We need the end panel that holds a meter's two fibre ports and its red fault light, and passes plug forces to the case: 100 N pushed in or 40 N pulled out at either port. Datum: centre line, y outward, z from the case's back.

It sits in an opening x ±32, widening to ±32.25 at the split, z 4.6 to 28.7 (plus 0.15 play all round), split at z 11 between two shells. The end wall's inner face is at y 66.0 there and leans in 3° both ways; behind it there is room to x ±34. Stop ribs at y 63.2 overlap the opening's top and bottom by 2 mm and stand behind its ends.

Ports: SC adapters at x ±18.2, z 16; panel cut-out 13.1 × 9.6, flange 22 × 3, two 2 × 8 mm thread-forming screws 18 apart. Light: x 0, z 16; 6 mm thread with flats 5.4 apart, 9 mm collar, nut behind. Yearly: 10,000.

Pushes go to the ribs behind, pulls to the end wall in front. The plate therefore has wings to x ±33.8 that bear behind the wall, and a back that lands on the stops at y 63.2.

It is an ABS moulding drawn along y, with no slides. A 2 mm skin with a 2 mm rim, 5.7 mm deep together, keeps the walls even. Two 1.2 mm ribs cross the hollow, because the skin beside a cut-out would come close to yield if it took its half of the 100 N alone.

Bosses 4.4 mm across give each adapter screw 5 mm of thread. They stand 1.2 mm out behind the rim, which makes the plate 6.9 mm deep there. The light's hole has flats 5.6 mm apart, so the barrel cannot turn while its nut is tightened.

Moulded parts need play, and play would let the ports rattle. Twelve small ribs on wings and rim are crushed by 0.1 mm as the shells close, and take it up.

The model, in FreeCAD:

```python
"""Port plate."""

from math import degrees, radians, sin, tan
import FreeCAD as App
import Part
from FreeCAD import Vector

TOP_Y = 68.2
SEAM = 11
DRAFT = 3
WALL = 2.2
RIB = 1.2
ROOT_R = 0.6
PLAY = 0.15
PIN_DRAFT = 0.6
BOSS_D = 4.6
PORT_X, PORT_Z = 18.2, 16
SC_FLANGE_T = 3
SC_HOLES = 18
SC_CUTOUT = (13.1, 9.6)  # SC simplex panel cut-out
SC_SCREW_D, SC_SCREW_L = 2, 8
PLATE_X, PLATE_Y, PLATE_Z = 32, 68.9, (4.6, 28.7)
PLATE_T = 2
PLATE_BACK = 63.2
WING_X = 33.8
PLATE_RIM = 2
PLATE_RIBS = 13.6
CRUSH_R, CRUSH_L, CRUSH = 0.5, 3.6, 0.1  # ribs on the plate, and how far the shells flatten them
LASER_D = 6
LASER_FLAT = 2.7
ADAPTER_SCREWS = [s * PORT_X + t * SC_HOLES / 2 for s in (-1, 1) for t in (-1, 1)]


def both_sides(points):
    return [*points, *((-x, y) for x, y in reversed(points))]


def plate_outline(y, grow=0, inset=0):
    """Widest at the seam, so that its notches in the shells have draft."""
    x, (z0, z1) = PLATE_X + grow, PLATE_Z
    outline = both_sides([(x, z0 - grow), (x + 0.25, SEAM), (x, z1 + grow)])
    points = [Vector(px, y, pz) for px, pz in outline]
    corners = []  # one point where sharp, three points of an arc where round
    for i, p in enumerate(points):
        u = (points[i - 1] - p).normalize()
        v = (points[(i + 1) % len(points)] - p).normalize()
        half = u.getAngle(v) / 2
        inner = (u + v).normalize()
        corner = p + inner * (inset / sin(half))
        if outline[i][1] == SEAM:
            corners.append([corner])
        else:
            r = 1 - inset
            t = r / tan(half)
            corners.append([corner + u * t, corner + inner * (r / sin(half) - r), corner + v * t])
    return corners


def outline_face(corners):
    edges = []
    for a, b in zip(corners, corners[1:] + corners[:1]):
        if len(a) == 3:
            edges.append(Part.Arc(*a).toShape())
        edges.append(Part.LineSegment(a[-1], b[0]).toShape())
    return Part.Face(Part.Wire(edges))


def tapered_outline(depth, taper, grow=0):
    """Narrows from the back of the plate towards its face."""
    back = plate_outline(PLATE_BACK, grow)
    front = plate_outline(PLATE_BACK + depth, grow, depth * tan(radians(taper)))
    faces = [outline_face(back), outline_face(front)]
    for i, (a, b) in enumerate(zip(back, front)):
        if len(a) == 3:
            center = Part.Arc(*a).toShape().Curve.Center
            angle = degrees((a[0] - center).getAngle(a[2] - center))
            side = Part.LineSegment(a[0], b[0]).toShape()
            faces.append(side.revolve(center, Vector(0, -1, 0), angle))
        j = (i + 1) % len(back)
        faces.append(Part.Face(Part.makePolygon([a[-1], back[j][0], front[j][0], b[-1], a[-1]])))
    return Part.makeSolid(Part.makeShell(faces))


def bar(points, x):
    """Profile of (y, z) points, extruded from -x to x."""
    wire = Part.makePolygon([Vector(-x, y, z) for y, z in [*points, points[0]]])
    return Part.Face(wire).extrude(Vector(2 * x, 0, 0))


def pin(x, y, r, length, taper):
    """Points away from the ports."""
    return Part.makeCone(
        r, r - length * tan(radians(taper)), length, Vector(x, y, PORT_Z), Vector(0, -1, 0)
    )


def make_port_plate():
    def wing(z):
        return TOP_Y - WALL - 2 * PLAY - abs(z - SEAM) * tan(radians(DRAFT))

    low, high = PLATE_Z[0] + 1, PLATE_Z[1] - 1
    plate = tapered_outline(PLATE_Y - PLATE_BACK, 0.6)

    # Wings behind the case's wall, hollow back with two ribs, and screw bosses
    wings = bar(
        [(PLATE_BACK, low), *((wing(z), z) for z in (low, SEAM, high)), (PLATE_BACK, high)], WING_X
    )
    floor = PLATE_Y - PLATE_T
    hollow = tapered_outline(floor - PLATE_BACK, 1, -PLATE_RIM)
    root = RIB / 2 + (floor - PLATE_BACK) * tan(radians(1))
    for z in (PORT_Z - PLATE_RIBS / 2, PORT_Z + PLATE_RIBS / 2):
        hollow = hollow.cut(
            bar(
                [
                    (PLATE_BACK, z - RIB / 2),
                    (floor, z - root),
                    (floor, z + root),
                    (PLATE_BACK, z + RIB / 2),
                ],
                PLATE_X,
            )
        )
    plate = plate.fuse(wings).removeSplitter().cut(hollow).removeSplitter()
    plate = plate.makeFillet(
        ROOT_R,
        [
            e
            for e in plate.Edges
            if e.BoundBox.YMin > floor - 0.1 and e.BoundBox.YMax < floor + 0.1
        ],
    )

    boss_l = SC_SCREW_L - SC_FLANGE_T - PLATE_T + 1.9
    plate = plate.multiFuse([pin(x, floor, BOSS_D / 2 - 0.1, boss_l, 1) for x in ADAPTER_SCREWS])
    hole_l = SC_SCREW_L - SC_FLANGE_T + 0.7
    for x in ADAPTER_SCREWS:
        plate = plate.cut(pin(x, PLATE_Y, 0.8 * SC_SCREW_D / 2, hole_l, PIN_DRAFT))

    flat_x, flat_z = LASER_D + 1, 2 * LASER_FLAT + 0.2
    laser = Part.makeCylinder(
        LASER_D / 2 + 0.1, PLATE_T, Vector(0, floor, PORT_Z), Vector(0, 1, 0)
    ).common(Part.makeBox(flat_x, PLATE_T, flat_z, Vector(-flat_x / 2, floor, PORT_Z - flat_z / 2)))
    plate = plate.cut(laser)
    width, height = SC_CUTOUT
    for x in (-PORT_X, PORT_X):
        plate = plate.cut(
            Part.makeBox(width, PLATE_T, height, Vector(x - width / 2, floor, PORT_Z - height / 2))
        )

    # Crush ribs: those on the wings wedge the plate against its stops, those on the rim hold it in its notches
    sunk = CRUSH_R - CRUSH - PLAY
    ribs = []
    for edge, s in zip(PLATE_Z, (-1, 1)):
        z = (edge + SEAM) / 2
        rib = Part.makeCylinder(CRUSH_R, CRUSH_L, Vector(0, 0, -CRUSH_L / 2))
        rib = rib.rotated(Vector(0, 0, 0), Vector(1, 0, 0), s * DRAFT)
        for t in (-1, 1):
            ribs.append(
                rib.translated(Vector(t * (PLATE_X + WING_X) / 2, wing(z) + PLAY - sunk, z))
            )
        # Turned so that the cylinder's seam lies inside the plate
        rib = Part.makeCylinder(CRUSH_R, CRUSH_L, Vector(0, 0, 0), Vector(0, 1, 0))
        rib = rib.rotated(Vector(0, 0, 0), Vector(0, 1, 0), s * 90)
        for x, rib_z in both_sides([(PLATE_X - 6, edge - s * sunk), (PLATE_X + 0.125 - sunk, z)]):
            ribs.append(rib.translated(Vector(x, PLATE_BACK, rib_z)))
    return plate.multiFuse(ribs).removeSplitter()


result = make_port_plate()
Part.show(result)
```
